- Drives two rubber rings that serve as one track of a classroom robot.
- Datum: wheel axis, and the wheel's inner face at 0, counting outward.
- Rings: 3 mm round cord, 6 mm apart, the pair centred at 8.25 mm; cord centre at 29.5 mm radius. The robot must stand on the rings, not on the wheel.
- Servo horn: disc 46 mm across and 2 mm thick, inner side at 4.5 mm; its hub, 9 mm across, points inward for 3.5 mm. Two holes at 19 mm radius for 2.2 mm screws. The horn's centre screw is fitted from outside.
- Room: 20 mm wide at most.
- Turns at 55 rpm, stall torque 0.35 N m. Up to 28 N of weight when a hand leans on the robot.
- Dry floors indoors.
- 400 a year; schools make their own replacements.

The outer ring runs outside the horn's disc, so the wheel is a drum: a 4.5 mm floor against the horn, and a rim that reaches out over it. The horn lies inside, and its centre screw stays open to a screwdriver.

It is printed in PLA, floor down. The groove flanks lean 45 degrees, so they need no support. The drum widens from 46.8 to 54.6 mm towards its mouth. The rim is 60.6 mm across. The cord's outside runs at 62 mm, which keeps the wheel 0.7 mm off the floor. Under the outer groove about 2.5 mm of wall remains.

A 9.4 mm hole centres the floor on the horn's hub. Two screws at 19 mm radius carry the torque, 350 / 38 = 9 N each at stall. Their heads are sunk 2 mm into the inner face, clear of the servo. The width of 17 mm covers both grooves with a shoulder on each side.

The model, in build123d:

```python
"""Rear wheel."""

from math import radians, sin
from build123d import *

FIT, LEAD_IN = 0.2, 0.4
CORD, GROOVE_R, RING_PITCH, TRACK_X = 3, 1.6, 6, 51.75
DRIVE_Z = 31
WHEEL_PITCH_R = DRIVE_Z - CORD / 2
WHEEL_D, WHEEL_W, WHEEL_X, WHEEL_FLOOR = 60.6, 17, 43.5, 4.5
DRUM_FLOOR_D, DRUM_MOUTH_D = 46.8, 54.6
HORN_HUB_D = 9
COVER_R = 19
WHEEL_SCREW_D = 2.2
WHEEL_SCREW_SINK = 2
SIDES = (1, -1)


def ring_grooves(pitch_r, middle):
    """Sections of two grooves for 3 mm O-ring cord, with 45 degree flanks; x is the radius."""
    centre, reach = pitch_r - CORD / 2 + GROOVE_R, GROOVE_R * sin(radians(45))
    with BuildSketch(mode=Mode.PRIVATE) as sketch:
        for side in SIDES:
            z = middle + side * RING_PITCH / 2
            with BuildLine():
                ThreePointArc((centre - reach, z - reach), (centre - GROOVE_R, z), (centre - reach, z + reach))
                Polyline((centre - reach, z + reach), (centre + 0.65, z + 2 * reach + 0.65), (centre + 2, z + 2 * reach + 0.65),
                         (centre + 2, z - 2 * reach - 0.65), (centre + 0.65, z - 2 * reach - 0.65), (centre - reach, z - reach))
            make_face()
    return sketch.sketch


rim, floor, mouth, pilot = WHEEL_D / 2, DRUM_FLOOR_D / 2, DRUM_MOUTH_D / 2, HORN_HUB_D / 2 + FIT
with BuildPart() as wheel:
    with BuildSketch(Plane.XZ) as section:
        Polygon((pilot, 0), (rim, 0), (rim, WHEEL_W), (mouth, WHEEL_W), (floor, WHEEL_FLOOR), (pilot, WHEEL_FLOOR), align=None)
        chamfer([v for v in section.vertices() if abs(v.X - floor) > 1], LEAD_IN)
        add(ring_grooves(WHEEL_PITCH_R, TRACK_X - WHEEL_X), mode=Mode.SUBTRACT)
    revolve(axis=Axis.Z)
    with Locations([Plane((side * COVER_R, 0, 0), z_dir=(0, 0, -1)) for side in SIDES]):
        CounterBoreHole(WHEEL_SCREW_D / 2 + FIT, 2.4, WHEEL_SCREW_SINK)

result = wheel.part
```
